Users of our tube bath want to see their samples with the lid down and have both hands free with it up. Design that lid.

Datum: the plane of the rim it closes on, x = y = 0 over the middle of the tubes, y to the back. The rim is 134 wide, with its back at y = 56 and its front bowed from -56 at the corners to -62. Shut tube caps reach z = 14.7 within 110 x 80 mm.

Behind the rim stand two pairs of hinge ears with 12 mm between them, centred at x = ±38.5, with 2 mm pins on the axis y = 59.5, z = 0. The ears' tips, 12 mm behind the axis, are shaped to stop a flat back wall at y = 56 when it has turned 105°. Expect a careless push on the open lid. The air inside runs from -5 to 95 °C, and the lid is wiped with ethanol. Quantity: 3,000 a year.

Clear, warm and knocked about: polycarbonate covers all three, from a polished mould parted at the rim. The wall is 2 mm, and the lid is 19 mm high, which leaves 17 mm inside and 2.3 mm over the tallest cap.

Two lugs, 11 mm wide, fit between the ears with 0.5 mm at each side. Their 2.2 mm bores run freely on the pins, and slides core them. Each lug continues up the back as a thin strap. The back wall is 3.5 mm thick, because a push on the open lid bends it over the ears' tips.

The centre of mass lies in front of the hinge and above it, so the lid balances near 78°. At 105° its own weight holds it open. A tab at the front, 30 wide and 5 mm out, gives a finger something to lift. It is hollow from below, so the wall there stays near 2 mm and doesn't sink.

The part in CadQuery (millimetres):

```python
"""Lid. The rim's plane, z = 0 in the brief, lies at z = RIM_Z here; x and y are the brief's."""

import cadquery as cq

SKIN = 2
RIM_Z = 180.5
LID_TOP = 199.5
LID_HALF, LID_DEEP, LID_BOW, LID_R = 67, 56, 6, 3
TAB_W, TAB_OUT, TAB_H = 30, 5, 5.5
HINGE_X, LUG_W, LUG_R, STRAP_T = 38.5, 11, 3, 0.8
HINGE_OFF = 3.5
HINGE_WALL = 3.5
PIN_L = 20
PIN_BORE = 2.2
HINGE_Y = LID_DEEP + HINGE_OFF


def bowed(z, half, front, back, bow, radius):
    """A rounded rectangle whose front bulges."""
    section = (
        cq.Sketch()
        .arc((-half, front), (0, front - bow), (half, front))
        .segment((half, back))
        .segment((-half, back))
        .close()
        .assemble()
        .vertices()
        .fillet(radius)
    )
    return section.moved(cq.Location((0, 0, z)))


def lofted(*sections):
    return cq.Workplane("XY").placeSketch(*sections).loft(ruled=True)


def lid_plan(z, inset, behind=0.0):
    return bowed(z, LID_HALF - inset, inset - LID_DEEP, LID_DEEP - inset - behind, LID_BOW, max(LID_R - inset, 0.8))


def rounded_rect(width, height, radius):
    return cq.Sketch().rect(width, height).vertices().fillet(radius)


def make_lid():
    front = -LID_DEEP - LID_BOW

    # each runs up the back wall as a strap
    wall, strap, high = -HINGE_OFF - 1.5, STRAP_T - HINGE_OFF, LID_TOP - RIM_Z - 1.5
    lugs = (
        cq.Workplane("YZ", origin=(0, HINGE_Y, RIM_Z))
        .circle(LUG_R)
        .extrude(LID_HALF, both=True)
        .polyline([(wall, 0), (0, 0), (0, LUG_R), (strap, LUG_R + 0.3), (strap - 0.3, high), (wall, high)])
        .close()
        .extrude(LID_HALF, both=True)
    )
    lug_blocks = (
        cq.Workplane("XY", origin=(0, HINGE_Y, RIM_Z))
        .pushPoints([(-HINGE_X, 0), (HINGE_X, 0)])
        .rect(LUG_W, 14)
        .extrude(20, both=True, taper=1)
    )
    lugs = lugs.intersect(lug_blocks)

    tab = (
        cq.Workplane("XY", origin=(0, front, RIM_Z))
        .placeSketch(rounded_rect(TAB_W, 2 * TAB_OUT, 2.5))
        .extrude(TAB_H, taper=2)
        .faces(">Z")
        .edges()
        .fillet(1.2)
    )
    tab_hollow = (
        cq.Workplane("XY", origin=(0, front - 1.5, RIM_Z))
        .placeSketch(rounded_rect(TAB_W - 2 * SKIN, 3, 1))
        .extrude(TAB_H - SKIN, taper=2)
    )
    tab = tab.cut(tab_hollow)

    cavity = lofted(
        lid_plan(RIM_Z, SKIN, HINGE_WALL - SKIN),
        lid_plan(LID_TOP - SKIN, SKIN + 0.25, HINGE_WALL - SKIN),
    )
    hinge_bore = (
        cq.Workplane("YZ", origin=(HINGE_X - PIN_L / 2, HINGE_Y, RIM_Z))
        .circle(PIN_BORE / 2)
        .extrude(PIN_L)
    )

    return (
        lofted(lid_plan(RIM_Z, 0), lid_plan(LID_TOP, 0.3))
        .faces(">Z")
        .edges()
        .fillet(1.2)
        .union(lugs)
        .union(tab)
        .cut(cavity)
        .cut(hinge_bore)
        .cut(hinge_bore.mirror("YZ"))
    )


result = make_lid()
```
